This cap closes the rear of a small stepper motor and holds the rotor's rear bearing true to the stator; 500,000 are needed a year, for dusty air at 40 °C. Measured from its outer face, the stator stack (42 mm square, corners ground to a 50 mm circle) begins at 9 mm, the 16 × 5 mm bearing lies from 2.95 to 7.95 mm over 0.85 mm of shim and spring washer, on a shaft that ends at 2 mm, and four M3 screws on a 31 mm square have heads 5.6 mm across and 2.4 mm high that may not stand out. Coil ends fill an octagon 19.05 mm from axis to flats, with posts reaching to 2.35 mm from the outer face, but within 4.2 mm of a screw's axis nothing comes nearer to that face than 4.9 mm; a grommet with a neck 7.2 mm wide and 6.2 mm high sits against the stack in one side; the bearing carries 20 N sideways, and the rotor runs in a gap of only 0.05 mm.

The rotor's gap decides this part: bearing and stator must share one centre. I die-cast it in A380 and turn the 16.005 mm pocket and the 50.01 mm register in one chucking, within 0.025 mm. The register is four corner lips, 2 mm high, so the stack's flats stay flush with the cap.

The room for the coil ends is an octagon 19.5 mm to its flats at the stack, with 3 degrees of draft, which leaves a side wall of 1.5 mm there. The floor is 2.1 mm thick, with an 8.5 mm hole that clears the shaft's end. The screw heads need counterbores 2.5 mm deep, and at their bottom these reach in to about 18.9 mm from the axis, so they would break through the floor. Pads inside, up to 3.9 mm, leave 1.4 mm over each.

The grommet's notch is open toward the stack, so it comes out of the die without a slide, and the stack then shuts the grommet in.  Paint goes on before turning, so it never reaches the fits.

CAD program (CadQuery, mm):

```python
"""Rear cap."""

import math
import cadquery as cq

SIDE = 42
SCREW_PITCH = 31
STACK_CORNER_D = 50
POLES = 8
BEARING_D = 16
REAR_H = 9
CAP_CORNER_D, CAP_BLEND = 54, 1.2
LIP_H, LIP_FROM = 2, 14.4  # the corner lips that centre the stack, and where they begin along a side
REGISTER_D = STACK_CORNER_D + 0.01  # a transition fit on the stack's bare corners
OUTER_DRAFT, INNER_DRAFT = 0.7, 3  # degrees, for the die
TROUGH, TROUGH_CORNER, CAST_R = 19.5, 1.5, 0.8  # the octagonal room for the coil ends, from the axis to its flats
REAR_FLOOR = 2.1
BOSS_D = 20
POCKET_D = BEARING_D + 0.005  # in the lower part of H7: the outer rings slide
LEAD_IN = 0.3  # chamfers at lips and pocket
CENTRE_D = 8.5
REAR_EDGE_R = 0.6
COUNTERBORE_D, COUNTERBORE_H = 6.4, 2.5
PAD_D, PAD_H = 8.2, 3.9  # over each counterbore, inside the rear cap
CLEARANCE_D = 3.4
MOULD_DRAFT = 1  # degrees
NECK_W, NECK_H, GROMMET_PLAY = 7.2, 6.2, 0.1
POLE_ANGLE = 360 / POLES
SCREW_SPOTS = [(x * SCREW_PITCH / 2, y * SCREW_PITCH / 2) for x, y in ((1, 1), (-1, 1), (-1, -1), (1, -1))]


def lean(height, degrees):
    return height * math.tan(math.radians(degrees))


def frame_outline(corner_d, blend, inset=0):
    """The square frame, with its corners cut on a circle."""
    return (
        cq.Sketch()
        .rect(SIDE - 2 * inset, SIDE - 2 * inset)
        .circle(corner_d / 2 - inset, mode="i")
        .vertices()
        .fillet(blend - inset)
        .reset()
    )


def octagon(flat, corner):
    return (
        cq.Sketch()
        .regularPolygon(flat / math.cos(math.pi / POLES), POLES, POLE_ANGLE / 2)
        .vertices()
        .fillet(corner)
        .reset()
    )


def cap_block(height):
    """A cap's outside, which is widest at the stack's seat."""
    foot = frame_outline(CAP_CORNER_D, CAP_BLEND, lean(height, OUTER_DRAFT))
    seat = frame_outline(CAP_CORNER_D, CAP_BLEND).moved(cq.Location((0, 0, height)))
    return cq.Workplane().placeSketch(foot, seat).loft(ruled=True)


def lip_outline(register_d):
    return (
        frame_outline(CAP_CORNER_D, CAP_BLEND)
        .circle(register_d / 2, mode="s")
        .rect(2 * LIP_FROM, 2 * SIDE, mode="s")
        .rect(2 * SIDE, 2 * LIP_FROM, mode="s")
    )


def trough(floor, height):
    """The room for the coil ends, round the bearing boss."""
    depth = height - floor
    boss = cq.Solid.makeCone(BOSS_D / 2 + lean(depth, INNER_DRAFT), BOSS_D / 2, depth, pnt=cq.Vector(0, 0, floor))
    return (
        cq.Workplane(origin=(0, 0, floor))
        .placeSketch(octagon(TROUGH - lean(depth, INNER_DRAFT), TROUGH_CORNER))
        .extrude(depth, taper=-INNER_DRAFT)
        .cut(cq.Workplane(obj=boss))
        .faces("<Z")
        .edges()
        .fillet(CAST_R)
    )


def register_lead_in(height):
    """The chamfer inside the lips."""
    cone = cq.Solid.makeCone(
        REGISTER_D / 2, REGISTER_D / 2 + LEAD_IN, LEAD_IN, pnt=cq.Vector(0, 0, height + LIP_H - LEAD_IN)
    )
    return cq.Workplane(obj=cone)


def counterbore_pads():
    """They cover the counterbores where these rise through the rear cap's floor."""
    return (
        cq.Workplane(origin=(0, 0, REAR_FLOOR))
        .pushPoints(SCREW_SPOTS)
        .circle(PAD_D / 2 + lean(PAD_H - REAR_FLOOR, INNER_DRAFT))
        .extrude(PAD_H - REAR_FLOOR, taper=INNER_DRAFT)
    )


def counterbores():
    return (
        cq.Workplane()
        .pushPoints(SCREW_SPOTS)
        .circle(COUNTERBORE_D / 2)
        .extrude(COUNTERBORE_H, taper=INNER_DRAFT)
    )


def lead_notch():
    """The grommet's seat in the rear cap's wall."""
    return (
        cq.Workplane(origin=(-TROUGH, 0, REAR_H - NECK_H - GROMMET_PLAY))
        .rect(2 * (SIDE / 2 - TROUGH) + 1, NECK_W + 2 * GROMMET_PLAY - 2 * lean(NECK_H, MOULD_DRAFT))
        .extrude(NECK_H + GROMMET_PLAY, taper=-MOULD_DRAFT)
    )


# centre hole and bearing pocket
bearing_seat = (
    cq.Workplane("XZ")
    .polyline(
        [
            (0, 0),
            (CENTRE_D / 2, 0),
            (CENTRE_D / 2, REAR_FLOOR),
            (POCKET_D / 2, REAR_FLOOR),
            (POCKET_D / 2, REAR_H - LEAD_IN),
            (POCKET_D / 2 + LEAD_IN, REAR_H),
            (0, REAR_H),
        ]
    )
    .close()
    .revolve(360, (0, 0, 0), (0, 1, 0))
)
screw_holes = cq.Workplane().pushPoints(SCREW_SPOTS).circle(CLEARANCE_D / 2).extrude(REAR_H + LIP_H)
lips = cq.Workplane(origin=(0, 0, REAR_H)).placeSketch(lip_outline(REGISTER_D)).extrude(LIP_H)

result = (
    cap_block(REAR_H)
    .faces("<Z")
    .edges()
    .fillet(REAR_EDGE_R)
    .union(lips)
    .cut(register_lead_in(REAR_H))
    .cut(trough(REAR_FLOOR, REAR_H))
    .union(counterbore_pads())
    .cut(counterbores())
    .cut(lead_notch())
    .cut(bearing_seat)
    .cut(screw_holes)
)
```
